After a runaway, a fitter draws a bent steel pin out through an opening in the robot's turret. In normal work that opening has to be shut against chips and dropped screws. We need 60 lids a year.

The lid lies on a level, as-cast pad, 88 × 190 with corners of radius 30. Take the pad's middle as datum, with x across and y along. The opening is 62 × 150 with its middle at x = +2. Two M6 threads, 13 deep, stand at y = +85 and −85 on x = 0. Nothing loads the lid but its own weight and a hand. It sees coolant mist, and it may stay shut for years.

Nothing presses on this lid, so a flat sheet is enough: steel DC01, 1.9 mm thick, laser cut, tumbled and painted against the mist.

I make it 84 × 186 with corners of radius 30. It follows the pad and stays 2 mm inside its sides and ends, so no edge overhangs for a hand or a cable to catch. At 190 mm its ends would be flush with the pad's, and the 0.5 mm of play round the screws, or a pad cast a little off its place, would let an end stand out. Over the opening it still laps 9 mm on one long side and 13 on the other, because the opening sits 2 mm off the middle. At each end it laps 18 mm, and the screw is 8 mm from the lid's end, enough for its 10 mm head.

The two holes are 7 mm for M6 screws, which leaves 0.5 mm all round for the places of threads and holes to differ. There is no gasket; the lid keeps out chips, not liquid.

The model, in CadQuery:

```python
"""Stop hatch."""

import cadquery as cq

HATCH_PAD = (88, 190)
HATCH_BOLTS = ((0, -85), (0, 85))
COVER_T = 1.9

result = (
    cq.Workplane("XY")
    .rect(HATCH_PAD[0] - 4, HATCH_PAD[1] - 4)  # 2 inside the pad's sides and ends
    .extrude(COVER_T)
    .edges("|Z")
    .fillet(30)
    .faces("<Z")
    .workplane(origin=(0, 0, 0))
    .pushPoints(HATCH_BOLTS)
    .hole(7)
)
```
